Design the pivot mount for the sprung arm that carries an indoor robot's tail castor.

The datum is the underside of the chassis, midway between two M4 nuts that lie 14 mm apart across the robot (y). The arm runs along y. It is a channel 28 mm wide over its sides, ends 10 mm past the pin, and swings from 3° down to 8.3° up about a 5 mm pin. The pin lies fore and aft, 23 mm below the datum, and has 32.8 mm between its head and its clip. At rest the arm's upper face is 16 mm below the chassis. The base's floor lies 37 mm below it.

At full stroke the pin takes 35 N. When the castor meets a door strip it is also pushed fore or aft with 10 N, 76 mm along the arm from the pin. Indoor air, some damp from mopping. 1,000 a year.

The pin needs support on both sides of the arm, so I bend a fork from one piece of 2 mm DC01 sheet, laser cut and zinc plated. No press tool is needed at this volume.

The legs stand 28.6 mm apart inside, which leaves the arm 0.3 mm to each side. Outside they measure 32.6 mm and fit between the pin's head and clip.

The fore-and-aft push twists the arm in the fork with 10 × 76 = 760 N mm. The legs are 26 mm long along the arm and overlap it by 23 mm, so they take it as a couple of about 33 N.

They reach 29 mm down, which leaves 6 mm of sheet below the pin's centre and 8 mm above the floor. The 5.1 mm pivot holes are drilled through both legs after bending, since holes cut in the flat would depend on two bends to line up. Two 4.5 mm holes in the base take the M4 screws.

The part in FreeCAD (millimetres):

```python
"""Tail bracket. A fork under the chassis, in which the tail arm swings.

It is drawn in its place in the robot: x points forward, z up, and z = 0 is the ground. The brief's datum lies at (-125, -76, 60).
"""

import FreeCAD as App
import Part
from FreeCAD import Vector

CLEAR = {2.9: 3.2, 3: 3.4, 4: 4.5, 5: 5.5}
PLATE_T = 2
CHASSIS_Z = 60
TAIL_X = -125
TAIL_H = 42
TAIL_HALF = 14
TAIL_FLANGE = 13
TAIL_PIVOT = (-76, 37)
TAIL_PIN_HOLE = 5.1
TAIL_PLAY = 0.3
TAIL_BRACKET_L = 26
TAIL_BRACKET_PITCH = 14


X = Vector(1, 0, 0)
Z = Vector(0, 0, 1)
SIDES = (1, -1)


TAIL_TOP, TAIL_BRACKET_HALF = TAIL_H + PLATE_T, TAIL_HALF + TAIL_PLAY + PLATE_T

(y, z), half = TAIL_PIVOT, TAIL_BRACKET_L / 2
bottom = TAIL_TOP - TAIL_FLANGE


def block(half_width, top, radius):
    """A block along the bracket, with its two long top edges rounded."""
    box = Part.makeBox(2 * half_width, TAIL_BRACKET_L, top - bottom, Vector(TAIL_X - half_width, y - half, bottom))
    edges = [e for e in box.Edges
             if abs(e.CenterOfMass.z - top) < 1e-4 and abs(e.CenterOfMass.y - y) < 1e-4
             and abs(abs(e.CenterOfMass.x - TAIL_X) - half_width) < 1e-4]
    return box.makeFillet(radius, edges)


# The inner radius of the bends is one thickness.
outer = block(TAIL_BRACKET_HALF, CHASSIS_Z, 2 * PLATE_T)
inner = block(TAIL_BRACKET_HALF - PLATE_T, CHASSIS_Z - PLATE_T, PLATE_T)
bracket = outer.cut(inner)

# The lower corners of both flanges
corners = [e for e in bracket.Edges
           if abs(e.CenterOfMass.z - bottom) < 1e-4 and abs(abs(e.CenterOfMass.y - y) - half) < 1e-4]
bracket = bracket.makeFillet(8, corners)

holes = [Part.makeCylinder(CLEAR[4] / 2, PLATE_T + 2,
                           Vector(TAIL_X, y + s * TAIL_BRACKET_PITCH / 2, CHASSIS_Z - PLATE_T - 1), Z)
         for s in SIDES]
reach = TAIL_BRACKET_HALF + 1
holes.append(Part.makeCylinder(TAIL_PIN_HOLE / 2, 2 * reach, Vector(TAIL_X - reach, y, z), X))
for hole in holes:
    bracket = bracket.cut(hole)

result = bracket.removeSplitter()
Part.show(result)
```
